- Carries the fixed mark against which the swivel angle of a tool grinder's head is read, in single degrees.
- Datum: the swivel axis, and the top face of the round iron flange that stays still.
- Seat: a land milled into the flange's rim, at 32 mm radius, 32 degrees long and 10 mm high, down from the top face. It can be tapped.
- Scale: a band on the turning drum above. Its outer surface is at 33 mm radius, its lower edge is 0.2 mm above the datum, and its lines start at that edge. They are 0.15 mm wide and one degree apart.
- Mark and scale should lie level, so that the reading doesn't change with the eye's position.
- The plate must not touch the drum.
- No load but wiping; oil and grinding dust.
- 1,000 a year.

At 33 mm radius one degree is only 0.58 mm long, so the mark must be fine and lie level with the scale. A 1 mm plate on the 32 mm land brings its surface to 33 mm, the same as the scale's.

Aluminium 5052 sheet is engraved and cut on the laser, then rolled to the land's radius. It resists oil and damp without a coating.

The mark is 0.15 mm wide, as the scale's lines are, or about a quarter of a degree. It runs 4.5 mm down from the upper edge, in the middle of the plate.

The plate is 9 mm high on the 10 mm land. Centred there, it ends 0.5 mm below the flange's top and 0.7 mm below the scale: close enough to read across, without rubbing. It spans 31 degrees of the land's 32.

Two 2.4 mm holes, 10.5 degrees either side of the mark, take M2 screws and keep their heads away from the line.

The part in CadQuery (millimetres):

```python
"""Reading plate.

z is the swivel axis, and z = 0 the plate's mid-height, 5 mm below the flange's top face. The mark lies on +x.
"""

from math import cos, radians, sin
import cadquery as cq

CLEAR = {2: 2.4, 3: 3.4, 4: 4.5, 5: 5.5, 6: 6.6, 8: 9}
TICK_L = 4.5
LINE_W = 0.15
LINE_DEPTH = 0.3
SCALE_T = 1
LAND_DEPTH = 1.5
FLANGE_R = 33.5
READING_ANGLES, READING_SPAN, READING_W = (274, 295), 31, 9
READING_R = FLANGE_R - LAND_DEPTH


def polar(radius, angle):
    return (radius * cos(radians(angle)), radius * sin(radians(angle)))


def drill(body, d, at, along, depth):
    plane = cq.Plane(origin=at, xDir=(0, 0, 1), normal=along)
    return body.cut(cq.Workplane(plane).circle(d / 2).extrude(depth))


def scale_lines(body, radius, z, lines):
    """Engraved from the plate's edge at z, before it is rolled; each line is an angle and a length."""
    for angle, length in lines:
        line = (
            cq.Workplane("XY")
            .box(2 * LINE_DEPTH, LINE_W, 2 * length)
            .translate((radius, 0, z))
            .rotate((0, 0, 0), (0, 0, 1), angle)
        )
        body = body.cut(line)
    return body


def sector(r0, r1, z0, z1, span):
    """Part of a ring, centred on +x."""
    return (
        cq.Workplane("XY", origin=(0, 0, z0))
        .moveTo(*polar(r0, -span / 2))
        .threePointArc((r0, 0), polar(r0, span / 2))
        .lineTo(*polar(r1, span / 2))
        .threePointArc((r1, 0), polar(r1, -span / 2))
        .close()
        .extrude(z1 - z0)
    )


half = (READING_ANGLES[1] - READING_ANGLES[0]) / 2
plate = sector(READING_R, READING_R + SCALE_T, -READING_W / 2, READING_W / 2, READING_SPAN)
plate = scale_lines(plate, READING_R + SCALE_T, READING_W / 2, [(0, TICK_L)])
for angle in (-half, half):
    plate = drill(plate, CLEAR[2], (0, 0, 0), (*polar(1, angle), 0), 2 * FLANGE_R)

result = plate
```
